- Joins two crossing lift arms at their middle. It stands still in the outer arm, and the inner arm turns on it.
- Datum: outer face of the outer arm's doubler plate; distances run inward.
- Fixed 60 mm seats: 0 to 12.7 mm and 60.7 to 82.7 mm.
- Bronze bush, 60 mm bore: 83.7 to 163.7 mm, with a grease groove at 122.2 to 130.2.
- The inner arm's far face is at 169.7 mm.
- A 6.35 mm keeper plate lies on the datum face, its edge 24 mm from the axis.
- Greased from outside through an M16 × 1.5 nipple.
- Load: 120 kN across the bush, turning 59° per lift.
- Build rate: 80 pins a year.

The bush hangs beyond both seats, so the pin works as a cantilever. From the middle of the inner seat to the middle of the bush is 52 mm, and 120 kN there gives about 300 MPa on 59.95 mm. Plain structural steel would have little left, so the pin is 42CrMo4. It is turned, then induction-hardened and ground for the bush.

It runs 170 mm inward from the datum, through the whole bush to the inner arm's far face. Outside, a 16 mm stub carries the nipple. At the stub's root a 6.5 mm slot takes the keeper, which holds the pin both endways and against turning.

Grease passes down an axial hole and leaves through a 4 mm cross hole at 125 mm, inside the bush's groove. The inner end tapers by 1 mm over 3, so that it enters the bush without scraping it.

CAD program (CadQuery, mm):

```python
"""Centre pin. Z = 0 is the datum face and Z points outward, so distances inward are negative."""

import cadquery as cq

END_PIN, RAM_PIN, CENTRE_PIN = 40, 50, 60
PIN_PLAY = 0.05
PIN_STUB, SLOT_DEPTH, SLOT_W = 16, 6, 6.5
NIPPLE, CENTRE_NIPPLE, NIPPLE_PITCH, NIPPLE_DEPTH, OUTLET_D = 12, 16, 1.5, 12, 4
PINS = {  # diameter, length under the keeper, places of the grease outlets, the nipple's thread
    "end": (END_PIN, 102, (46,), NIPPLE), "rocker": (END_PIN, 155, (77,), NIPPLE), "ram": (RAM_PIN, 155, (77,), NIPPLE), "centre": (CENTRE_PIN, 170, (125,), CENTRE_NIPPLE)}


def blind_hole(z, d, depth):
    """A drilled hole with its 118 degree point."""
    return spun([(0, z), (d / 2, z), (d / 2, z - depth), (0, z - depth - 0.3 * d)])


def spun(outline):
    """Revolves a half section, given as (radius, z), about Z."""
    return cq.Workplane("XZ").polyline(outline).close().revolve(360, (0, 0, 0), (0, 1, 0))


def pin_outline(kind):
    r, length = (PINS[kind][0] - PIN_PLAY) / 2, PINS[kind][1]
    return [(0, -length), (r - 1, -length), (r, 3 - length), (r, PIN_STUB - 1), (r - 1, PIN_STUB), (0, PIN_STUB)]


kind = "centre"

d, _, outlets, nipple = PINS[kind]
slot = (
    cq.Workplane("XY")
    .box(d, 2 * d, SLOT_W, centered=(False, True, False))
    .translate((d / 2 - SLOT_DEPTH - 0.2, 0, 0))
)
nipple_bore = cq.Workplane("XY", origin=(0, 0, PIN_STUB)).circle(nipple / 2).extrude(-NIPPLE_DEPTH)
outlet_holes = (
    cq.Workplane("YZ")
    .pushPoints([(0, -outlet) for outlet in outlets])
    .circle(OUTLET_D / 2)
    .extrude(d)
)

shaft = (
    spun(pin_outline(kind))
    .cut(slot)
    .cut(blind_hole(PIN_STUB, nipple - NIPPLE_PITCH, PIN_STUB + max(outlets) + OUTLET_D - 1))
    .cut(nipple_bore)
    .cut(outlet_holes)
)

result = shaft
```
